The side rail of a small table holds a fold-out arm for a drop leaf and guides a drawer. Seen from outside, sizes run from mid-length, the top edge and the outer face.

- Legs: 440 mm apart, 30 mm thick, flush inside and out; joint height 93 mm.
- Leg dowels: 8 mm, entering 21 mm, 10 mm deep; 16, 40, 64 mm down at left, 28, 52, 76 at right.
- Arm: 16 mm thick, folds flush to the left. Upright 6 x 80 mm pin, 10 mm left, 8 mm deep. Its 8 mm radius knuckles span 19-37 and 56-73.5 mm down. It is 128 mm long; its lower edge is 73.5 mm down for 43 mm, then rises to 14 mm down. Fingers must reach behind it, into a hollow in its back: 12 mm radius, 9 mm deep, centred on the lower edge 78 mm from the pin.
- Arm load: 90 N, 120 mm from the pin.
- Drawer runner: 5.8 mm square tongue inside, top 81 mm down.
- Tabletop screws: 4 x 20 mm, 165 mm either side, 15 mm deep, entering the top 10 mm.
- 600 a year.

At 30 mm thick the apron is flush with the legs, so its inner face guides the drawer. It also has depth for the arm: the recess is 16.5 mm deep and leaves 13.5 mm of wood behind.

The recess leaves fingers standing between the arm's knuckles, rounded to 8 mm at the face. The pin hole is 5.9 mm for a press fit. It stops 82 mm down, so the pin also bears in the solid wood under the recess. To the left the recess opens into a scoop, with up to 25 mm of finger room below the arm.

The arm's 10.8 Nm twists the apron. Half at each end, over 48 mm between outer dowels, is about 110 N a dowel.

Screws go up 10 mm pockets from below, with 10 mm of wood left above the pockets. A 6 mm groove takes the runner.

It is mahogany, sawn, routed and bored in a jig. Recess corners have cutter radii.

The model, in FreeCAD:

```python
"""Side apron. As thick as the legs, so that its inner face guides the drawer."""

import FreeCAD as App
import Part
from FreeCAD import Vector

FRAME_D = 500
APRON_H = 93
LEG = 30
RAIL_T = 12
SPAN_Y = FRAME_D - 2 * LEG
ROOM = 0.5
CUTTER_R = 4  # corners of routed recesses and housings
DOWEL_L, DOWEL_IN_LEG, DOWEL_AIR = 40, 19, 1
APRON_DOWEL, APRON_DOWEL_INSET = 8, 10
HIGH_DROPS, LOW_DROPS = (16, 40, 64), (28, 52, 76)  # at an apron's two ends, so that the dowels pass each other in a leg
DOWEL_HOLE = DOWEL_L - DOWEL_IN_LEG + DOWEL_AIR
TONGUE = 6
TOP_SCREW = 4
TOP_SCREW_SEAT = 10
TOP_SCREW_Y = 165
SCREW_CLEAR = 4.5
SCREW_BORE = 10
TOP_SCREW_YS = (-TOP_SCREW_Y, TOP_SCREW_Y)
BRACKET_T = 16
RECESS_H, RECESS_DEPTH, RECESS_FOOT, RECESS_END = 74, BRACKET_T + ROOM, -59, -148
RECESS_CUSP, RECESS_BELLY = (-65, -60), (-109, -48)
FINGER, BARREL_R, SLOT_L, SLOT_R = RECESS_H / 4, BRACKET_T / 2, 12, 2.5
PIVOT_Y = -10
PIVOT_DEPTH = 82
PIVOT_TIGHT = 5.9


def edges_at(shape, x, z):
    """Edges whose middle lies at x and z."""
    return [e for e in shape.Edges if abs(e.CenterOfMass.x - x) < 1e-4 and abs(e.CenterOfMass.z - z) < 1e-4]


def apron_dowels(length):
    return [(x, -drop, -APRON_DOWEL_INSET) for x, drops in ((-length / 2, HIGH_DROPS), (length / 2, LOW_DROPS)) for drop in drops]


def apron_blank(length, thickness):
    """Top edge on y = 0, show face on z = 0."""
    apron = Part.makeBox(length, APRON_H, thickness, Vector(-length / 2, -APRON_H, -thickness))
    for x, y, z in apron_dowels(length):
        apron = apron.cut(
            Part.makeCylinder(APRON_DOWEL / 2, 2 * DOWEL_HOLE, Vector(x - DOWEL_HOLE, y, z), Vector(1, 0, 0))
        )
    return apron


def recess():
    """Leaves the knuckle's fingers standing, follows the bracket's foot, then opens into a scoop for the hand."""
    over, tip, root = 2 * CUTTER_R, PIVOT_Y - BARREL_R, PIVOT_Y + SLOT_L
    points = [
        (RECESS_END, 0),
        (RECESS_END, over),
        (tip, over),
        (tip, -FINGER),
        (root, -FINGER),
        (root, -2 * FINGER),
        (tip, -2 * FINGER),
        (tip, -3 * FINGER),
        (root, -3 * FINGER),
        (root, -RECESS_H),
        (RECESS_FOOT, -RECESS_H),
        RECESS_CUSP,
    ]
    outline = Part.makePolygon([Vector(x, y, 0) for x, y in points])
    scoop = Part.Arc(Vector(*RECESS_CUSP, 0), Vector(*RECESS_BELLY, 0), Vector(RECESS_END, 0, 0)).toShape()
    solid = Part.Face(Part.Wire(outline.Edges + [scoop])).extrude(Vector(0, 0, -RECESS_DEPTH))
    solid = solid.makeFillet(SLOT_R, edges_at(solid, root, -RECESS_DEPTH / 2))
    return solid.makeFillet(CUTTER_R, edges_at(solid, RECESS_FOOT, -RECESS_DEPTH / 2))


apron = apron_blank(SPAN_Y, LEG).cut(recess())
apron = apron.makeFillet(BARREL_R, edges_at(apron, PIVOT_Y - BARREL_R, 0))
apron = apron.cut(
    Part.makeCylinder(PIVOT_TIGHT / 2, PIVOT_DEPTH, Vector(PIVOT_Y, 0, -BARREL_R), Vector(0, -1, 0))
)

# groove for the runner
apron = apron.cut(
    Part.makeBox(SPAN_Y, TONGUE, TONGUE, Vector(-SPAN_Y / 2, RAIL_T - APRON_H - TONGUE, -LEG))
)

for x in TOP_SCREW_YS:
    seat = Vector(x, -TOP_SCREW_SEAT, -LEG / 2)
    apron = apron.cut(Part.makeCylinder(SCREW_BORE / 2, APRON_H, seat, Vector(0, -1, 0)))  # screw pockets
    apron = apron.cut(Part.makeCylinder(SCREW_CLEAR / 2, APRON_H, seat, Vector(0, 1, 0)))
    apron = apron.cut(Part.makeCone(TOP_SCREW, 0, TOP_SCREW, seat, Vector(0, 1, 0)))

result = apron
Part.show(result)
```
